Three M8 steel bolts clamp the lower yoke of a reactor's laminated core. If a bolt touched metal at both ends it would close a shorted turn round part of the yoke's flux, driven by at most 1.1 V, the voltage of one coil turn at rated current. This part insulates one bolt along its length.

- The stack, from the rear: an insulating washer 1.5 mm thick, a 3 mm foot, a 1.5 mm strap, 62 mm of yoke, a 1.5 mm strap and a 3 mm foot.
- Holes: 12.5 mm in the yoke, 13 mm in straps and feet, 12.1 mm in the insulating washer.
- The part is bonded into that washer, flush with its outer face, and pushed in from the rear.
- At the front the bolt may touch the foot, since its head is connected to it anyway.
- The bolt clamps with 12.5 kN. None of that may pass through this part, even if the stack closes up by 1 mm.
- The unit is dipped in varnish and baked.
- Yearly need: 3,600.

The part only has to keep a bolt off the steel round it, so it is a plain length of filament-wound glass-epoxy tube, sawn square. It is a stock section and needs no mould.

The tube is 12 mm outside and 9 mm inside. It has 0.25 mm of play all round in the yoke and 0.5 mm round the bolt, and it fits the washer's 12.1 mm hole closely enough to be bonded. For 1.1 V almost any wall would insulate; 1.5 mm is what the space between bolt and yoke allows with that play.

Length matters most. The stack with its washer is 72.5 mm thick, and the sleeve is 71 mm. Its free end stops 1.5 mm short, inside the front foot, where the bolt may touch. If the stack closes up by 1 mm, 0.5 mm is still left. A sleeve as long as the stack could take the bolt's force instead of the core: 12,500 N on 49.5 mm² of tube is 253 MPa, and the yoke would be left loose.

The part in FreeCAD (millimetres):

```python
"""Long bolt sleeve."""

import FreeCAD as App
import Part
from FreeCAD import Vector

STRIP = 61
STACK = 62
CORE_BOTTOM = 3
CORE_TOP = 280
LOW_BOLT = CORE_BOTTOM + STRIP / 2
HIGH_BOLT = CORE_TOP - STRIP / 2
STRAP_T = 1.5
STRAP_FACE = STACK / 2 + STRAP_T
PLATE = 3  # thickness and inside bend radius
INSULATOR_T = 1.5
BOLT_SLEEVE_D, BOLT_SLEEVE_WALL = 12, 1.5
BOLT_SLEEVE_PLAY = 1.5  # at its free end, so that it takes none of the clamping force
CLAMP_FACE = {LOW_BOLT: STRAP_FACE + PLATE, HIGH_BOLT: STRAP_FACE}  # the outside of the feet, and of the straps
BOLT_SLEEVE_LENGTH = {z: 2 * face + INSULATOR_T - BOLT_SLEEVE_PLAY for z, face in CLAMP_FACE.items()}


def ring(outside, bore, height):
    return Part.makeCylinder(outside / 2, height).cut(Part.makeCylinder(bore / 2, height))


row = LOW_BOLT

result = ring(BOLT_SLEEVE_D, BOLT_SLEEVE_D - 2 * BOLT_SLEEVE_WALL, BOLT_SLEEVE_LENGTH[row])
Part.show(result)
```
